The shaft carries a servo motor's rotor and is its output: up to 5000 rpm, 7.2 N m peak, 392 N radial at the tip, 147 N thrust either way. Measured back from the mounting face, it meets a 19 h6 coupling from -40 to -3, with a 6 x 6 x 25 key 5 from the tip and an M5 end screw; an oil seal's 24 mm lip at -2.5 to 2.5; a locating 6005 bearing (bore 25) at 5.5 to 17.5; a rotor core of bore 26 at 26.5 to 74.5, whose 2.9 wide tab, at 28 to 73 only, reaches in to radius 12.2; a brake hub of bore 22 at 79 to 95, on a 6 x 4 x 14 key; a 6203 (bore 17) at 129.6 to 141.6; and an encoder hub of bore 8, 6 deep from 149.5, drawn onto a 0.5 shim by an M3 screw. We need 20,000 a year.

Everything behind the front bearing must slide on from the rear, so the diameters fall that way from a 30 mm collar: 26.08, 24, 22.02, 21.8, 17.01, 14 and 8.02. The same collar stops the front bearing, and a circlip groove at 4.2 to 5.5 holds it from the other side.

C45 is strong enough: the tip load gives 392 x 37 / 673 = 22 N/mm² at the 19 mm shoulder, which has a 1 mm fillet. It also hardens, which the seal track needs. The shaft is turned from both ends, and its journals are ground between the 60 degree centres at the M5 and M3 threads, so they share one axis. The seal's lip, when free, is about 1 mm smaller than its 24 mm track, and a plain 0.3 chamfer, 23.4 across at its foot, would cut it. So the track's front edge has a 30 degree lead-in, 0.8 high and 1.4 long. It starts at 22.4 across, inside the free lip, and ends at -1.6, which is 0.5 before the line at -1.1 where the lip runs. Its corners are polished round, and the seal goes on greased, without a sleeve.

The core's seat is knurled 0.08 over its bore for grip. Its keyway is 3 wide with the floor at radius 12.1, and runs out into the 24 mm step behind, so the tab can enter. The hub's keyway is only 2.5 deep, for the low key.

The model, in CadQuery:

```python
"""Shaft."""

from math import hypot, radians, tan
import cadquery as cq

PILOT_H = 3
COVER_AT = 139
THREADS = {2: (0.4, 1.6, 2.4), 2.5: (0.45, 2.05, 2.9), 3: (0.5, 2.5, 3.4), 4: (0.7, 3.3, 4.5), 5: (0.8, 4.2, 5.5)}
DRILL_POINT = 140
TIP_THREAD = 20
STUB_THREAD = 8
SEAL_BORE = 24
SEAL_W = 5
SEAL_AT = -2.5
SEAL_LEAD_IN = (0.8, 1.4)  # height and length; it opens the seal's lip, and ends 0.5 before the lip's line at -1.1; corners polished round
FRONT_BEARING, FRONT_BEARING_AT = (25, 47, 12, 32), 5.5  # 6005 C3, locating
REAR_BEARING, REAR_BEARING_AT = (17, 40, 12, 24.4), 129.6  # 6203, floating
SHAFT_GROOVE_D = 23.9
SHAFT_GROOVE_W = 1.3
RETAINER_AT = FRONT_BEARING_AT + FRONT_BEARING[2]
WAVE_AT = REAR_BEARING_AT + REAR_BEARING[2]
SHEET = 0.5
LAYERS = 90
STACK_AT, STACK_L = 28, SHEET * LAYERS
STACK_END = STACK_AT + STACK_L
CORE_BORE = 26
CORE_KEYWAY_W = 3
CORE_KEYWAY_FLOOR = 12.1
BALANCE_RING_T = 1.5
CORE_SEAT_AT, CORE_SEAT_END = STACK_AT - BALANCE_RING_T, STACK_END + BALANCE_RING_T
BRAKE_L = 28
BRAKE_SEAT_AT = 129
POLE_AT = BRAKE_SEAT_AT - BRAKE_L
ARMATURE_SHEET = 5
FACE_GRIND = 0.1
ARMATURE_T = ARMATURE_SHEET - 2 * FACE_GRIND
BRAKE_GAP = 0.2
ARMATURE_AT = POLE_AT - BRAKE_GAP - ARMATURE_T
HUB_L = 16
HUB_BORE = 22
HUB_AT = ARMATURE_AT - 1 - HUB_L
HUB_KEY = (6, 14, 4)
HUB_KEY_DEPTH = 2.5
PLATFORM_H = 6.5
BASE_AT = COVER_AT + PLATFORM_H
BASE_T = 3.5
HOLDER_AT = BASE_AT + BASE_T
DISC_HUB_AT = HOLDER_AT + 0.5
DISC_HUB_DEPTH = 6
SHIM = (3, 6, 0.5)  # DIN 988; chosen from 0.1 to 1 to set the optical gap
STUB_D, STUB_AT, STUB_END = 8, DISC_HUB_AT - 1, DISC_HUB_AT + DISC_HUB_DEPTH - SHIM[2]
SHAFT_D, SHAFT_TIP_AT, KEY, KEY_DEPTH, KEY_FROM_TIP, TIP_SINK_D = 19, -40, (6, 25, 6), 3.5, 5, 6.6
KEY_AT = SHAFT_TIP_AT + KEY_FROM_TIP + KEY[1] / 2
ROOT_R, SHAFT_CHAMFER, STUB_SINK_D = 1, 0.3, 4
SEAT_FIT, HUB_FIT, STUB_FIT, KNURL_FIT, KEY_FIT = 0.01, 0.02, 0.02, 0.08, 0.02
SHAFT_STEPS = [
    (SHAFT_D, -PILOT_H),
    (SEAL_BORE, SEAL_AT + SEAL_W),
    (FRONT_BEARING[0] + SEAT_FIT, RETAINER_AT),
    (30, CORE_SEAT_AT),
    (CORE_BORE + KNURL_FIT, CORE_SEAT_END),
    (24, HUB_AT),
    (HUB_BORE + HUB_FIT, HUB_AT + HUB_L),
    (21.8, REAR_BEARING_AT),
    (REAR_BEARING[0] + SEAT_FIT, WAVE_AT),
    (14, STUB_AT),
    (STUB_D + STUB_FIT, STUB_END),
]


def turned(*points):
    """A round feature from its (radius, z) outline."""
    return cq.Workplane("XZ").polyline(points).close().revolve(360, (0, 0, 0), (0, 1, 0))


def drill_depth(size, depth):
    """Full-diameter depth of the tap drill under a blind thread: three pitches more than the thread, or 1.6 for M2."""
    return depth + (1.6 if size == 2 else 3) * THREADS[size][0]


def tapped_hole(size, depth, sink_d):
    """A drilled, tapped and countersunk hole going down from z = 0, with the drill's point."""
    r, core_r, end = size / 2, THREADS[size][1] / 2, drill_depth(size, depth)
    return turned(
        (0, 0),
        (sink_d / 2, 0),
        (r, -(sink_d / 2 - r) / tan(radians(30))),
        (r, -depth),
        (core_r, -depth),
        (core_r, -end),
        (0, -end - core_r / tan(radians(DRILL_POINT / 2))),
    )


def step_chamfer(d, smaller):
    """A low step is all chamfer."""
    rise = (d - smaller) / 2
    return rise if rise < 1.5 * SHAFT_CHAMFER else SHAFT_CHAMFER


def shaft_profile():
    """(radius, z) from the tip; each step's outer edge is chamfered."""
    points, start, last = [], SHAFT_TIP_AT, 0
    for (d, end), following in zip(SHAFT_STEPS, [s[0] for s in SHAFT_STEPS[1:]] + [0]):
        r, before, behind = d / 2, step_chamfer(d, last), step_chamfer(d, following)
        rise, run = SEAL_LEAD_IN if start == -PILOT_H else (before, before)
        points += [(r - rise, start), (r, start + run)] if d > last else [(r, start)]
        points += [(r, end - behind), (r - behind, end)] if d > following else [(r, end)]
        start, last = end, d
    return [p for p, q in zip(points, points[1:] + [(0, 0)]) if hypot(p[0] - q[0], p[1] - q[1]) > 0.001]


def keyway(length, width, height, floor, middle):
    """A round-ended slot along the shaft, open upwards (+y) from its floor."""
    return cq.Workplane("ZX", origin=(0, floor, middle)).slot2D(length, width).extrude(height)


CORE_KEYWAY = (CORE_SEAT_AT + 0.2, CORE_SEAT_END + 2.5)  # it runs out at the seat's rear end

end = SHAFT_STEPS[-1][1]
shaft = turned((0, SHAFT_TIP_AT), *shaft_profile(), (0, end))
shaft = (
    shaft.edges("%CIRCLE")
    .filter(lambda e: abs(e.radius() - SHAFT_D / 2) < 0.01)
    .sort(lambda e: e.Center().z)[-1]
    .fillet(ROOT_R)
)

groove_at, rim = FRONT_BEARING_AT - SHAFT_GROOVE_W, FRONT_BEARING[0] / 2 + 1
groove = turned((SHAFT_GROOVE_D / 2, groove_at), (rim, groove_at), (rim, FRONT_BEARING_AT), (SHAFT_GROOVE_D / 2, FRONT_BEARING_AT))

result = (
    shaft.cut(groove)
    .cut(keyway(KEY[1], KEY[0] - KEY_FIT, KEY[2], SHAFT_D / 2 - KEY_DEPTH, KEY_AT))
    .cut(keyway(HUB_KEY[1], HUB_KEY[0] - KEY_FIT, HUB_KEY[2], HUB_BORE / 2 - HUB_KEY_DEPTH, HUB_AT + HUB_L / 2))
    .cut(keyway(CORE_KEYWAY[1] - CORE_KEYWAY[0], CORE_KEYWAY_W, CORE_KEYWAY_W, CORE_KEYWAY_FLOOR, sum(CORE_KEYWAY) / 2))
    .cut(tapped_hole(5, TIP_THREAD, TIP_SINK_D).rotate((0, 0, 0), (1, 0, 0), 180).translate((0, 0, SHAFT_TIP_AT)))
    .cut(tapped_hole(3, STUB_THREAD, STUB_SINK_D).translate((0, 0, end)))
)
```
